Visitors, many of them children, touch this robot's shoulders. A cover is needed over the servo in each one, smooth on top and without visible screws. Datum: midway between its two screws, on the flat top of the shoulder; x points away from the hull.

- Thread-forming screws, 2.9 mm, come up from below at 8 mm ahead of and behind the datum. They reach 7 mm above the flat.
- The servo's highest point is 2 mm below the flat. This is its raised rear end, whose foremost corner lies at x 14, 29 mm forward; the rest of the case runs on under the arm's pivot.
- A fixed plate stands at x −13. The shoulder turns beside it about an axis 15.5 mm below the flat, in a hull opening of radius 31.
- The arm pivots at x 31.5, 31 mm forward; leave a radius of 11 mm free there.
- The same part should serve left and right. 40 a year.

The cap is a shallow dome, 14.5 mm high on a nominal radius of 24, so it has no corner on its outer side. Its centre lies 7 mm outboard of the screws, which spreads it over most of the servo's raised rear end. The foremost corner of that end still shows, 6 mm outside the rim, and so does the case from there to the arm's root. The cap as drawn therefore misses the need for a cover over the servo. It must get a lobe at the front, past that corner and up to the 11 mm kept free round the arm's pivot, and the same lobe at the back, so that one part still serves left and right. The lobes reach at least 33 mm from the shoulder's axis, more than the hull opening's 31, so they must stay outboard of x 0; the hull's side ends at x −2.

A full dome would run nearly 4 mm into the fixed plate. The inboard side is therefore cut flat 16 mm from the dome's centre, and that leaves a 4 mm gap. On the other side the rim stays about 16 mm from the arm's pivot.

It is printed in PETG on its rim in fine 0.12 mm layers, because steps show on a shallow crown. Inside, the ceiling is flatter than 45° over its middle 36 mm and needs support, whose marks stay hidden. The wall is 1.6 mm. Two 8 mm bosses inside take the screws in blind pilots 8 mm deep, so nothing shows from above. The shape is symmetric fore and aft; turned half round, it fits the other shoulder.

The model, in CadQuery:

```python
"""Shoulder cap. The origin is the dome's centre on the flat, 7 mm outboard of the brief's datum."""

import cadquery as cq

LEAD = 0.4
PILOT_29 = 2.3
CAP_R = 24
CAP_H = 14.5
CAP_FLAT = 16
CAP_WALL = 1.6
CAP_SCREWS = [(-7, -8), (-7, 8)]
ARM_BOSS_D = 8

radius = (CAP_R ** 2 + CAP_H ** 2) / (2 * CAP_H)
centre = (0, 0, CAP_H - radius)

room = (
    cq.Workplane("XY", origin=centre)
    .sphere(radius - CAP_WALL)
    .intersect(
        cq.Workplane("XY", origin=(CAP_WALL - CAP_FLAT, 0, 0))
        .box(CAP_R + CAP_FLAT - CAP_WALL, 2 * CAP_R, CAP_H, centered=(False, True, False))
    )
    .cut(cq.Workplane("XY").pushPoints(CAP_SCREWS).circle(ARM_BOSS_D / 2).extrude(CAP_H))
)

cap = (
    cq.Workplane("XY", origin=centre)
    .sphere(radius)
    .intersect(
        cq.Workplane("XY", origin=(-CAP_FLAT, 0, 0))
        .box(CAP_FLAT + radius, 2 * radius, radius, centered=(False, True, False))
    )
    .intersect(cq.Workplane("XY").circle(CAP_R - LEAD).extrude(radius))  # a blunt rim
    .cut(room)
    .cut(cq.Workplane("XY").pushPoints(CAP_SCREWS).circle(PILOT_29 / 2).extrude(8))
)

result = cap
```
